Backbone of a two-finger robot gripper. It carries one servo and both finger pivots, and hangs on a bracket. Coordinates in its plane, origin on the wrist's axis at the bracket's base, fingers toward -y:

- Bracket: two tabs on the front face, 12 mm wide, with 3.2 mm holes at (±19.7, -6.5). The bracket's bend ends at y = -3.8.
- Driven finger: turns on the servo's shaft at (12.5, -25.7). The horn, 20 mm across, works in front of the plate while the servo sits behind it.
- Idle finger: M3 pivot screw at (-15.5, -25.7). The fingers mesh as gears, so the 28 mm between pivots must hold within 0.2 mm.
- Servo: on four M3 posts at x = 27 and -22, y = -20.7 and -30.7.
- Fingers swing from 6 degrees inward to 50 outward. Their blades run close in front of and behind this plate, from 21.3 mm off the pivots; the spacers that join them cross its plane, no nearer than 22.5 mm to the pivots.
- Load: 0.18 N m. Need: 2,000 a year.

The gears decide this part: both pivots must be placed by one piece, in one cut. So it is a flat plate of 1.9 mm 5052-H32, cut by laser.

The holes for the idle pivot and the four servo posts are close, 3.1 mm for M3, because their play adds to the error in the 28 mm. Holes that place nothing are 3.2 mm. Around the servo's shaft there is a 21 mm opening, so the 20 mm horn can pass through.

The front edge follows the fingers. Its corners lie within 20.7 mm of the nearer pivot, inside the spacers' 22.5 mm sweep. Between the pivots, where no spacer comes, the edge runs straight at y = -45.

Toward the bracket the plate has two lugs, each 12 mm wide like the tabs they meet. They start at y = -3.6, where the bend is all but flat. At the screw holes they leave 2 x 8.8 mm of width: 180 / (17.6 x 1.9² / 6) = 17 MPa at most.

The part in FreeCAD (millimetres):

```python
"""Claw plate."""

import math

import FreeCAD as App
import Part
from FreeCAD import Vector

T = 1.9
BEND_R = T
BEND = BEND_R + T
M3_CLOSE = 3.1
M3_CLEAR = 3.2
SERVO_MID = -10
EAR_PITCH = (49, 10)
HORN_D = 20
TAB_X = 19.7
TAB_W = 12
TAB_SCREW = 6.5
DRIVE_PIVOT, PIVOT_SPAN = (12.5, -25.7), 28
IDLER_PIVOT = (DRIVE_PIVOT[0] - PIVOT_SPAN, DRIVE_PIVOT[1])


def outline(*corners):
    """A polygon through corners (x, y, radius)."""
    points = [Vector(x, y, 0) for x, y, radius in corners]
    arcs = []
    for i, (x, y, radius) in enumerate(corners):
        corner = points[i]
        back = (points[i - 1] - corner).normalize()
        ahead = (points[(i + 1) % len(points)] - corner).normalize()
        half = back.getAngle(ahead) / 2
        setback = radius / math.tan(half)
        middle = corner + (back + ahead).normalize() * (radius / math.sin(half) - radius)
        arcs.append((corner + back * setback, middle, corner + ahead * setback))
    edges = []
    for arc, following in zip(arcs, arcs[1:] + arcs[:1]):
        edges.append(Part.Arc(*arc).toShape())
        edges.append(Part.LineSegment(arc[2], following[0]).toShape())
    return Part.Face(Part.Wire(edges))


EAR_HOLES = [(SERVO_MID + i * EAR_PITCH[0] / 2, j * EAR_PITCH[1] / 2) for i in (1, -1) for j in (1, -1)]
CLAW_EARS = [(DRIVE_PIVOT[0] + x, DRIVE_PIVOT[1] + y) for x, y in EAR_HOLES]
TAB_SCREWS = [(side * TAB_X, -TAB_SCREW) for side in (1, -1)]

inner, outer, top = TAB_X - TAB_W / 2, TAB_X + TAB_W / 2, 0.2 - BEND
plate = outline((inner, top, 1), (outer, top, 1), (outer, -9, 2), (31, -16, 6), (31, -35, 3), (24, -39, 3), (12, -42, 3), (7, -45, 3),
                (-9, -45, 3), (-15, -41, 3), (-30, -35, 3), (-30, -16, 6), (-outer, -9, 2), (-outer, top, 1), (-inner, top, 1),
                (-inner, -12, 2), (inner, -12, 2)).extrude(Vector(0, 0, T))

holes = [Part.makeCylinder(HORN_D / 2 + 0.5, T, Vector(*DRIVE_PIVOT, 0))]
for x, y in [IDLER_PIVOT, *CLAW_EARS]:
    holes.append(Part.makeCylinder(M3_CLOSE / 2, T, Vector(x, y, 0)))
for x, y in [*TAB_SCREWS, (26, -14.7), (-25.5, -15.5), (-5.5, -40), (3, -40)]:
    holes.append(Part.makeCylinder(M3_CLEAR / 2, T, Vector(x, y, 0)))

result = plate.cut(holes)
Part.show(result)
```
